To keep a flooded toy shark upright, at least 15 cm³ of buoyancy must sit high in the head, on the flat lid of its dry box. Datum is the aerial mast on the lid's centre line, 6.4 mm across at its foot. A lamp 10.2 mm wide and a cable collar 31 mm ahead of the mast, with leads between them, occupy the middle of the lid's front. Posts 4.5 mm across stand 16 mm each side at 13 mm ahead, and screw heads 17 mm each side at 7 mm behind. A plate behind the lid climbs steeply from 16.4 mm behind. The sloping shell leaves about 14.5 mm each side at 72 mm ahead and 17.4 mm from 54 mm ahead. Two ribs of the roof, 8 mm off centre beside the mast, end 7.5 mm above the lid. The head is full of water in use. Quantity: 100,000 a year.

The space is flat and crowded, so a blank cut from closed-cell foam sheet suits it: a steel-rule die follows any outline, and the foam takes up no water. It is 8 mm thick, so the roof's ribs press it by 0.5 mm and hold it down even if its adhesive lets go.

The front is forked, with a 13 mm wide slot that clears the lamp, the leads and the collar. An 8 mm hole passes the mast with room to spare. The sides narrow to 13.3 mm from the centre at the posts and to 14.5 mm at the screws, and taper forward under the sloping shell. Corners have a 2 mm radius.

The blank is 88 mm long, so that it ends just short of the climbing plate, and 34 mm wide. Its area of about 21 cm² at 8 mm gives 17 cm³, a little over the need, which leaves something to trim in the tank.

CAD program (OpenSCAD, mm):

```openscad
// Float. Closed-cell foam on the lid, forked round the lamp and its lead, with a hole for the aerial's mast
//
// The origin is on the centre line, 116 mm ahead of the mast; y runs aft, and z up from the lid's top.

$fn = 96;

AERIAL_PAD = [0, 116];
FLOAT = [[6.5, 91.5], [6.5, 44], [14, 44], [17, 62], [17, 97], [13.3, 100], [13.3, 106], [16.5, 109], [16.5, 118], [14.5, 121], [14.5, 132]];
FLOAT_T = 8;
FLOAT_HOLE = 8;
BLANK_R = 2;  // corners of the die-cut pieces
eps = 0.01;

// The closed outline that a half makes with its mirror image.
function mirrored(half) =
    concat(half, [for (i = [len(half) - 1 : -1 : 0]) [-half[i][0], half[i][1]]]);

// Rounds the outer corners, then the inner ones.
module rounded(r) {
    offset(r = -r) offset(delta = r)
        offset(r = r) offset(delta = -r)
            children();
}

module blank(half, thickness, holes, corner) {
    difference() {
        linear_extrude(height = thickness)
            rounded(corner)
                polygon(mirrored(half));
        for (hole = holes)
            translate([hole[0][0], hole[0][1], -eps])
                cylinder(d = hole[1], h = thickness + 2 * eps);
    }
}

blank(
    half = FLOAT,
    thickness = FLOAT_T,
    holes = [[AERIAL_PAD, FLOAT_HOLE]],
    corner = BLANK_R
);
```
